- End cap for a rope conduit: one at the foot and one at the motor stand for each of three ropes.
- Conduit: steel, 7 mm across its plastic jacket. Rope: 3 mm polymer, running through the closed end under load.
- The conduit pushes into the cap with up to 2 kN at the foot and 2.35 kN at the stand.
- At the foot, the closed end rests on an acetal washer, 11 mm across with a 4 mm hole. The room there, above the washer, is 9.6 mm across and 12.3 mm long.
- At the stand, the cap sits 10 mm deep in an aluminium seat bored to 9.1 mm, with a 5 mm hole beyond it for the rope. An M4 set screw presses on its side, 6 mm from the closed end.
- The conduit is threaded through its foot housing first, so the cap is fitted afterwards, for good.
- Twelve a year.

A cap that goes on last and stays on is best crimped. It needs a ductile metal that does not rust beside the rope, hence stainless 304, turned as a straight cup 9 mm across and 12 mm long.

The bore is 7.1 mm, so the conduit slides in, and the wall is just under 1 mm for the crimping tool. Pressing it in by 0.2 mm between 3 and 9 mm from the closed end grips the jacket. The waist that this leaves is centred on the set screw, which then also stops the cap from sliding out.

The floor is 1.5 mm thick with a 4 mm rope hole. Its outer face bears on the acetal over about 36 mm²: 2,000 / 36 = 56 MPa, below the washer's yield of about 65 MPa. Small chamfers at both ends ease it into its seats.

Sharp edges on the rope hole could cut a polymer rope that runs over them under load, so both are rounded to 0.5 mm and polished. This takes about 7 mm² from the face on the acetal, which the sum above allows for.

CAD program (build123d, mm):

```python
"""Ferrule, drawn as crimped on the conduit; it is turned without the waist. Z runs from the closed end's outer face."""

from build123d import *

ROPE_HOLE = 4
ROPE_ROUND = 0.5  # on both edges of the rope hole, polished
CONDUIT_D = 7
FERRULE = (9, 12)
FERRULE_FLOOR = 1.5
CRIMP, CRIMP_BITE = (3, 9), 0.2  # from where to where a ferrule is pressed into the conduit's jacket, and how deep


def lathe(profile):
    """A solid of revolution about Z from (radius, z) corners."""
    with BuildPart() as part:
        with BuildSketch(Plane.XZ):
            Polygon(*profile, align=None)
        revolve(axis=Axis.Z)
    return part.part


FERRULE_BORE = CONDUIT_D + 0.1
bite = CRIMP_BITE

r, length, (low, high) = FERRULE[0] / 2, FERRULE[1], CRIMP
waist = lambda radius: [(radius, low), (radius - bite, low + 0.5), (radius - bite, high - 0.5), (radius, high)] if bite else []

body = lathe([(ROPE_HOLE / 2, 0), (r - 0.3, 0), (r, 0.3), *waist(r), (r, length - 0.3), (r - 0.3, length), (FERRULE_BORE / 2 + 0.3, length), (FERRULE_BORE / 2, length - 0.3),
              *waist(FERRULE_BORE / 2)[::-1], (FERRULE_BORE / 2, FERRULE_FLOOR), (ROPE_HOLE / 2, FERRULE_FLOOR)])

with BuildPart() as ferrule:
    add(body)
    fillet(ferrule.edges().filter_by(GeomType.CIRCLE).sort_by(SortBy.RADIUS)[:2], ROPE_ROUND)  # the rope hole's two edges

result = ferrule.part
```
